This is the pressure body of a knee damper that works at up to 160 bar, 400 a year. Heights run from the lower pivot along the rod. The pivot is a 10 mm pin in two bushes of 12 mm outside, with 1 mm flanges, between faces 34.2 mm apart; it takes 8.5 kN. A 26 mm piston strokes 33.8 mm, and its seal tops out at 96.2 mm. The rod guide screws in from above (M28 × 1, top face at 123 mm). A 22 mm accumulator piston, held by a 23 mm circlip, works below the main chamber and goes in from the pivot's end. A valve block lies on a flat 16 mm behind the axis. Its ports are at 38.5 mm (6.5 mm to both sides), 48.5 mm (right) and 107.3 mm (left), its 5 mm check balls at 48.5 and 97.3 mm (left), and its six M2.5 screws 13.3 mm out at 38.5, 68 and 109 mm.

One block of 7075-T6, milled and bored from both ends, holds both chambers without a joint, and hard anodising gives the seals a durable surface. It is 32 mm square, which leaves 0.1 mm beside each bush flange. The front corners are rounded to 12 mm.

At the flat sides the wall of the 26 mm bore is 3 mm: 16 × 13 / 3 = 69 MPa. The 3 mm floor between the chambers sees 0.75 × 16 × 11² / 3² = 161 MPa, which this alloy bears.

Above 97.4 mm the bore opens to 26.4 mm, so the piston's seal passes the upper holes untouched on assembly. Steps in both bores are 30 degree cones that lead seals in.

The pivot's ears stand 23.4 mm apart, just enough for accumulator and circlip to pass. Each check ball has a spring pocket with two 3 mm holes beside its centre, so oil still flows when the ball rests on the rim.

The model, in OpenSCAD:

```openscad
// Cylinder.

$fn = 96;
eps = 0.01;

LEAD = 0.4;  // lead-in chamfer
BORE = 26;
// the piston's seal passes the upper ports without touching them
UPPER_BORE = 26.4;
UPPER_BORE_Z = 97.4;
CYLINDER_W = 32;
CYLINDER_TOP = 123;
CYLINDER_CORNER = 12;
EAR_R = 9.5;
EAR_GAP = 23.4;
FORK_Z = 7;
FLOOR_Z = 44;
FLOOR_T = 3;
STORE_BORE = 22;
STORE_MOUTH = 23;
STORE_MOUTH_Z = 11.5;
CLIP_Z = 8.7;
CLIP_GROOVE = 24.1;
CLIP_SLOT = 1.3;
GUIDE_THREAD = 28;
GUIDE_THREAD_L = 6.5;
PIVOT_BUSH_OD = 12;
COLUMN_Y = 6.5;
PORT_D = 3;
WIDE_PORT_D = 4;
STORE_PORT_Z = 38.5;
LOWER_PORT_Z = 48.5;
REFILL_PORT_Z = 97.3;
UPPER_PORT_Z = 107.3;
STORE_PORTS = [[-COLUMN_Y, STORE_PORT_Z], [COLUMN_Y, STORE_PORT_Z]];
OUTLETS = [[-COLUMN_Y, LOWER_PORT_Z], [COLUMN_Y, UPPER_PORT_Z]];
CHECKS = [[COLUMN_Y, LOWER_PORT_Z], [COLUMN_Y, REFILL_PORT_Z]];
CHECK_POCKET_D = 4.3;
CHECK_SPRING_SEAT = 2.6;
BYPASS_R = 2.4;
BYPASS_BEARINGS = [[180, 0], [135, 45]];  // round the lower and the upper ball; the upper pair opens over the piston's seal
// a check ball stops on the rim of its spring's pocket, and the oil passes it on both sides
BYPASSES = [for (i = [0:1], a = BYPASS_BEARINGS[i]) CHECKS[i] + BYPASS_R * [cos(a), sin(a)]];
BLOCK_SCREWS = [for (z = [38.5, 68, 109], side = [-1, 1]) [side * 13.3, z]];
SIDES = [-1, 1];  // the wearer's right, then left

CYLINDER_BACK = -CYLINDER_W / 2;  // where the valve block lies on the cylinder
STORE_TOP = FLOOR_Z - FLOOR_T;
GUIDE_CORE_L = GUIDE_THREAD_L + 2;

half = CYLINDER_W / 2;
top = CYLINDER_TOP;
core = GUIDE_THREAD / 2 - 0.5;
mouth = STORE_MOUTH / 2;

// Chamfer at the mouth of a bore that opens upward at z = 0.
module lead_in(radius) {
    translate([0, 0, -LEAD - eps])
        cylinder(h = LEAD + 2 * eps, r1 = radius - eps, r2 = radius + LEAD + eps);
}

// Side view: the barrel, and the ears round the lower pivot.
module cylinder_outline() {
    hull() {
        circle(r = EAR_R);
        translate([-half, FORK_Z]) square([CYLINDER_W, top - FORK_Z]);
    }
}

// Top view: square at the back, round at the front corners.
module section() {
    hull() {
        translate([-half, -half]) square([CYLINDER_W - CYLINDER_CORNER, CYLINDER_W]);
        for (side = SIDES)
            translate([half - CYLINDER_CORNER, side * (half - CYLINDER_CORNER)])
                circle(r = CYLINDER_CORNER);
    }
}

module body() {
    intersection() {
        translate([0, 0, -EAR_R - 1]) linear_extrude(top + EAR_R + 2) section();
        rotate([90, 0, 0])
            linear_extrude(2 * CYLINDER_W, center = true) cylinder_outline();
    }
}

// Each step in the two bores is a cone of 30 degrees, which leads a seal in.
module upper_bore() {
    rotate_extrude() polygon([
        [0, FLOOR_Z],
        [BORE / 2, FLOOR_Z],
        [BORE / 2, UPPER_BORE_Z - (UPPER_BORE - BORE) / 2 / tan(30)],
        [UPPER_BORE / 2, UPPER_BORE_Z],
        [UPPER_BORE / 2, top - GUIDE_CORE_L - (core - UPPER_BORE / 2) / tan(30)],
        [core, top - GUIDE_CORE_L],
        [core, top - GUIDE_THREAD_L],
        [GUIDE_THREAD / 2, top - GUIDE_THREAD_L],
        [GUIDE_THREAD / 2, top + eps],
        [0, top + eps]
    ]);
}

module store_bore() {
    rotate_extrude() polygon([
        [0, FORK_Z - eps],
        [mouth, FORK_Z - eps],
        [mouth, CLIP_Z],
        [CLIP_GROOVE / 2, CLIP_Z],
        [CLIP_GROOVE / 2, CLIP_Z + CLIP_SLOT],
        [mouth, CLIP_Z + CLIP_SLOT],
        [mouth, STORE_MOUTH_Z],
        [STORE_BORE / 2, STORE_MOUTH_Z + (mouth - STORE_BORE / 2) / tan(30)],
        [STORE_BORE / 2, STORE_TOP],
        [0, STORE_TOP]
    ]);
}

// Holes into the back face, each place given as y and z.
module back_holes(places, d, depth) {
    for (p = places)
        translate([CYLINDER_BACK - eps, p[0], p[1]])
            rotate([0, 90, 0]) cylinder(h = depth + eps, d = d);
}

difference() {
    body();

    translate([-CYLINDER_W, -EAR_GAP / 2, FORK_Z - 2 * EAR_R])
        cube([2 * CYLINDER_W, EAR_GAP, 2 * EAR_R]);

    upper_bore();
    store_bore();

    rotate([90, 0, 0])
        cylinder(h = CYLINDER_W + 2 * eps, d = PIVOT_BUSH_OD, center = true);
    for (side = SIDES)
        translate([0, side * half, 0])
            rotate([-90 * side, 0, 0]) lead_in(PIVOT_BUSH_OD / 2);

    back_holes(concat(OUTLETS, BYPASSES), PORT_D, 10);
    back_holes(STORE_PORTS, WIDE_PORT_D, 10);
    back_holes(CHECKS, CHECK_POCKET_D, CHECK_SPRING_SEAT);
    back_holes(BLOCK_SCREWS, 2.5, 5.6);
    back_holes(BLOCK_SCREWS, 2.05, 6.6);
}
```
